- Closes the rear end of a robot's hull, a tub of 3 mm aluminium sheet. Outdoors, IP54.
- Datum: x from the hull's centre line, y above the ground.
- Tub inside: x ±124, floor at y 48, bends of 4 mm radius, rim at y 155.8.
- The deck lies on a gasket over the rim and is held by two M4 screws at x ±55, which reach 8.5 mm below it.
- A tail bracket, 30 mm wide, sits on the outside with M6 bolts at (0, 70) and (0, 135). Allow 200 N in any direction, 148 mm behind the wall.
- Battery gauge centred at (96, 112): body 28 × 40 mm with 3.5 mm corners, flange 37 × 49 mm.
- Two M3 screws, 6 mm long, at (87.5, 83) and (104.5, 83).
- A battery tray begins 11 mm inside the wall's outer face.
- 60 a year.

The wall has to close the tub, hold deck screws in its top edge and carry the tail. I mill it from 10 mm 6061-T6 plate and weld it into the tub. Ten millimetres leaves 3 mm on each side of the M4 threads in the edge and stays 1 mm clear of the battery tray.

The tail's moment is 200 × 0.148 = 30 N m. Sideways is worst: the bracket pries over its edge, 15 mm from the bolts, with 30 / (2 × 0.015) = 1 kN a bolt. So the full thickness stays in a 40 mm wide rib behind the bracket. On both sides of the rib, pockets from the inside leave a 4 mm skin and save about 180 g. Their 9 mm corner radii suit an ordinary cutter.

The gauge's opening is 0.4 mm larger than its body each way, and its flange covers the gap. The lower corners follow the tub's 4 mm bends, so the weld gap stays even.

The model, in CadQuery:

```python
"""Rear wall. Drawn upright: X across, Y up, Z outward."""

import cadquery as cq

BOTH = (-1, 1)
SHEET = 3.04
PITCH = {2.5: 0.45, 3: 0.5, 4: 0.7, 5: 0.8, 6: 1, 8: 1.25}
CLEAR = {2.5: 2.9, 3: 3.4, 4: 4.5, 5: 5.5, 6: 6.6, 8: 9}
HULL_HALF = 127
HULL_FOOT = 45
DECK_UNDER = 157
WALL = 10
GASKET_SET = 1.2
HULL_RIM = DECK_UNDER - GASKET_SET
HULL_BEND = 4
END_SCREW_X = (-55, 55)
GAUGE_AT = (96, 112)
GAUGE = (28, 40)
GAUGE_SCREWS = [(GAUGE_AT[0] + 8.5 * s, 83) for s in BOTH]
TETHER_SCREWS = (70, 135)


def rect(x0, x1, y0, y1, r, start, end):
    """A block with rounded upright edges, from z = start to z = end."""
    return (
        cq.Workplane("XY", origin=(x0, y0, start))
        .box(x1 - x0, y1 - y0, end - start, centered=False)
        .edges("|Z")
        .fillet(r)
    )


def tapped(face, points, m, depth):
    """Blind threads, drilled two pitches deeper."""
    drill = round(m - PITCH[m] + 0.01, 1)
    end = depth + 2 * PITCH[m]
    tool = (
        cq.Workplane("XZ")
        .polyline([
            (0, 0),
            (m / 2, 0),
            (m / 2, -depth),
            (drill / 2, -depth),
            (drill / 2, -end),
            (0, -end - 0.3 * drill),
        ])
        .close()
        .revolve(360, (0, 0), (0, 1))
        .val()
    )
    return face.pushPoints(points).eachpoint(lambda loc: tool.moved(loc), True)


half, foot = HULL_HALF - SHEET, HULL_FOOT + SHEET
wall = (
    cq.Workplane("XY", origin=(-half, foot, -WALL))
    .box(2 * half, HULL_RIM - foot, WALL, centered=False)
    .edges("|Z and <Y")
    .fillet(HULL_BEND)
)

for x0, x1 in ((-112, -20), (20, 72)):
    wall = wall.cut(rect(x0, x1, 60, 138, 9, -WALL, -4))

gauge_x, gauge_y = (GAUGE[0] + 0.4) / 2, (GAUGE[1] + 0.4) / 2
wall = wall.cut(
    rect(
        GAUGE_AT[0] - gauge_x, GAUGE_AT[0] + gauge_x,
        GAUGE_AT[1] - gauge_y, GAUGE_AT[1] + gauge_y,
        3.5, -WALL, 0,
    )
)

wall = wall.cut(
    cq.Workplane("XY")
    .pushPoints([(0, y) for y in TETHER_SCREWS])
    .circle(CLEAR[6] / 2)
    .extrude(-WALL)
)
wall = wall.cut(tapped(cq.Workplane("XY"), GAUGE_SCREWS, 3, 7))

# On the ZX plane the local axes are (Z, X)
rim = cq.Workplane("ZX", origin=(0, HULL_RIM, 0))
wall = wall.cut(tapped(rim, [(-WALL / 2, x) for x in END_SCREW_X], 4, 11))

result = wall
```
